Grooved steel wheels of 140 mm diameter and 50 mm width carry a 330 kg carriage along a track, at up to 0.31 m/s and 1.2 kN a wheel. Their 90° groove is 18.5 mm deep and 37 wide at the mouth, with a 3 mm relief at its root. Design the rail they run on and are guided by. It stands on the middle of a steel bar 100 wide and 4200 long, and the wheel rims must stay well clear of that bar, since paint and dirt collect there. Yearly need: 32 pieces.

A 90° groove fits the outside of an equal angle laid corner up, so the rail can be a stock section instead of a machined one. I take 35 x 35 x 4 in mild steel, sawn to 4200 and welded along both legs to the bar. The running faces are masked when it is painted.

The leg length sets the clearance. Corner up, this angle stands (35 + 4)/√2 = 27.6 mm high. The groove takes 18.5 of that, which leaves 9 mm between rim and bar. A 25 x 25 x 4 angle would be 20.5 high and leave only 2 mm, which a lump of dry paint would fill.

The two flanks carry the load and guide the wheel sideways at once. The corner itself carries nothing, because the wheel is relieved there.

The part in CadQuery (millimetres):

```python
"""Rail vee."""

import cadquery as cq

RAIL_LENGTH = 4200
VEE = 35
VEE_T = 4

result = (
    cq.Workplane("XY")
    .polyline([(0, 0), (VEE, 0), (VEE, VEE_T), (VEE_T, VEE_T), (VEE_T, VEE), (0, VEE)])
    .close()
    .extrude(RAIL_LENGTH)
)
```
